The rod links the piston of a 50 mm air cylinder to the knuckle that drives a clamp. Datum: the piston's front face.

- Piston: 10 mm web with a 12 mm bore, held from behind by a 2.5 mm washer and an M12 x 1.25 nut 10.8 mm high. A 1.5 mm O-ring must seal rod to piston.
- Knuckle: its face lies 136 mm ahead. M12 x 1.25 thread 18 mm deep, hole 25 mm deep, with an M5 set screw 21 mm in.
- Between them the rod runs in a 16 mm bush, seal and scraper. It enters these from behind, front end first.
- Stopper: 14 mm of urethane, gripping the rod right behind the knuckle's face. With the clamp closed, the 90 mm stroke lies bare between it and the barrel.
- The rod must be held against turning while nut and knuckle are tightened to 20 N m, without marking the sealed length.
- Push 1,570 N, pull 1,410 N. Weld spatter lands on the rod.
- 400 a year.

Seal and bush fix the running diameter, so I turn the rod from C45 and finish it at 15.96 mm, measured over the plating. The shank is induction-hardened, ground and hard-chromed, because spatter is scraped off it at every stroke.

At the datum it steps down to 11.98 mm, and this shoulder takes the push from the piston. An O-ring groove 2 mm wide lies inside the piston's bore. The tail is 25 mm long: web, washer and nut take 23.3 mm.

Spanner flats would cut the seal. Instead, a hexagon socket for a 6 mm key is broached into the tail, out of the sealed length.

The front stud has its thread in the first 16 mm and then a plain 10 mm tip to 24 mm. The set screw presses on the tip, so it cannot spoil the thread. A slim 1.5 mm taper ahead of the shank opens the seal on the way in.

The model, in FreeCAD:

```python
"""Piston rod. Origin at the piston's shoulder; the knuckle's end lies along +z. All that passes the seal is smooth: a key in the tail holds it while nut and knuckle are tightened."""

import math

import FreeCAD as App
import Part
from FreeCAD import Vector

STROKE = 90  # the bare rod between barrel and stopper
RUN = 0.04  # play of a journal, off the shaft
SLIP = 0.02  # play of a locating seat, off the shaft
CHAMFER = 1
LEAD = 0.5
DRILL_POINT = 140
FINE_D = 12
PIN_D = 12  # the piston's bore, in which the rod seats
PIN_RELIEF = 2
PIN_RELIEF_D = 10.2
PIN_CENTRE = 3
STOPPER_T = 14
ROD_D = 16
FRONT_WALL = 30
PISTON_GAP = 2
PISTON_WEB = 10
ROD_L = FRONT_WALL + PISTON_GAP + STROKE + STOPPER_T
ROD_GROOVE_D = 9.6
ROD_GROOVE_W = 2
ROD_GROOVE_AT = 5
STUD_THREAD, STUD_L, STUD_TIP, ROD_TAIL = 16, 24, 10, 25
ROD_KEY, ROD_KEY_DEPTH, ROD_PILOT, ROD_PILOT_DEPTH, ROD_CENTRE = 6.05, 7, 6.2, 9, 8  # socket for a 6 mm key in the tail
CENTRE_DEPTH = PIN_CENTRE / 2 / math.tan(math.radians(30))
ROD_CENTRE_DEPTH = (ROD_CENTRE - ROD_PILOT) / 2 / math.tan(math.radians(30))


def section(*points):
    """Half the section of a turned piece, from points (diameter, z)."""
    corners = [Vector(d / 2, 0, z) for d, z in points]
    return Part.Face(Part.makePolygon(corners + corners[:1]))


def point_length(d):
    return d / 2 / math.tan(math.radians(DRILL_POINT / 2))


def hex_socket(across, bottom, depth):
    r = across / math.sqrt(3)
    corners = [Vector(r * math.cos(math.radians(a)), r * math.sin(math.radians(a)), bottom) for a in range(0, 360, 60)]
    return Part.Face(Part.makePolygon(corners + corners[:1])).extrude(Vector(0, 0, depth))


rod, fit, tip = ROD_D - RUN, PIN_D - SLIP, ROD_L + STUD_L
groove, neck = -ROD_GROOVE_AT, LEAD - PISTON_WEB
pilot_end = ROD_PILOT_DEPTH - ROD_TAIL
piston_rod = section(
    (0, pilot_end + point_length(ROD_PILOT)), (ROD_PILOT, pilot_end),
    (ROD_PILOT, ROD_CENTRE_DEPTH - ROD_TAIL), (ROD_CENTRE, -ROD_TAIL), (FINE_D - 2 * CHAMFER, -ROD_TAIL), (FINE_D, CHAMFER - ROD_TAIL),
    (FINE_D, neck - PIN_RELIEF), (PIN_RELIEF_D, neck - PIN_RELIEF), (PIN_RELIEF_D, neck),
    (fit, neck), (fit, groove - ROD_GROOVE_W), (ROD_GROOVE_D, groove - ROD_GROOVE_W), (ROD_GROOVE_D, groove), (fit, groove), (fit, 0),
    (rod, 0), (rod, ROD_L - 3 * LEAD), (rod - 2 * LEAD, ROD_L), (PIN_RELIEF_D, ROD_L), (PIN_RELIEF_D, ROD_L + PIN_RELIEF), (FINE_D, ROD_L + PIN_RELIEF),
    (FINE_D, ROD_L + STUD_THREAD - CHAMFER), (STUD_TIP, ROD_L + STUD_THREAD), (STUD_TIP, tip - LEAD), (STUD_TIP - 2 * LEAD, tip),
    (PIN_CENTRE, tip), (0, tip - CENTRE_DEPTH),
).revolve(Vector(0, 0, 0), Vector(0, 0, 1), 360)
piston_rod = piston_rod.cut(hex_socket(ROD_KEY, -ROD_TAIL, ROD_KEY_DEPTH))

result = piston_rod
Part.show(result)
```
